Position markers let a guitarist find the frets at a glance. At the third fret the marker is a mirrored pair, one half each side of the centreline; this is the half.

- The space between the frets is 28.9 mm long and the rosewood fretboard about 45 mm wide.
- The halves stand 2.4 mm apart, straight edges facing each other.
- Each is glued in a routed pocket whose floor is flat and 1.7 mm below the fretboard's crown. The surface is cambered, 240 mm radius on the bass side and 360 mm on the treble.
- The frets stand 1.3 mm high; strings must never touch the marker.
- Bright against dark wood on a dim stage, and proof against sweat.
- One shape must serve both sides.
- 800 halves a year.

One thickness and a plain outline make this a laser-cut part. White acrylic, 1.5 mm thick, shows well on rosewood and needs no finish.

The half is 10 mm wide and 15 mm long, with a straight inner edge and a tapering outer side. Both faces are flat and alike, so turning it over gives the other half of the pair.

Its sharpest corners have a 0.6 mm radius. With 0.1 mm of play round it, the pocket's corners become 0.7 mm, which a 1.4 mm cutter can reach.

The inlay is not sanded to the camber. It lies 0.2 mm below the crown at the middle and about 0.06 mm proud at the outer edge on the bass side, far below the 1.3 mm frets.

The part in OpenSCAD (millimetres):

```openscad
// Inlay 3.

$fn = 96;

INLAYS = [[3, 10, 15], [5, 10.3, 14], [7, 10.6, 13], [9, 11, 12], [12, 11.4, 10.5], [15, 11.8, 9], [17, 12, 8],
          [19, 12.4, 7], [21, 12.6, 5.6]];  // fret, width and height of each half
INLAY_T = 1.5;

fret = 3;

// Arc of the given radius, tangent to both sides of the corner at p.
function corner_arc(before, p, after, radius) =
    let (
        d1 = (p - before) / norm(p - before),
        d2 = (after - p) / norm(after - p),
        heading = atan2(d1.y, d1.x),
        turn = atan2(cross(d1, d2), d1 * d2),  // negative at an inner corner
        r = sign(turn) * radius,
        centre = p - d1 * radius * tan(abs(turn) / 2) + r * [-d1.y, d1.x],
        steps = ceil($fn * abs(turn) / 360)
    )
    [for (i = [0 : steps])
        let (a = heading + turn * i / steps)
        centre + r * [sin(a), -cos(a)]];

// A plate from corners [x, y, radius], counter-clockwise.
module rounded(corners, thickness) {
    n = len(corners);
    pts = [for (c = corners) [c.x, c.y]];
    linear_extrude(thickness)
        polygon([for (i = [0 : n - 1])
            each corner_arc(pts[(i + n - 1) % n], pts[i], pts[(i + 1) % n], corners[i][2])]);
}

module inlay(fret) {
    size = [for (row = INLAYS) if (row[0] == fret) row][0];
    w = size[1];
    h = size[2];
    rounded([[0, -h / 2, 0.6], [0.6 * w, -0.46 * h, 8], [w, -0.3 * h, 0.6], [w, 0.13 * h, 0.6],
             [0.66 * w, 0.24 * h, 4], [0.27 * w, h / 2, 2], [0, h / 2, 0.6]], INLAY_T);
}

inlay(fret);
```
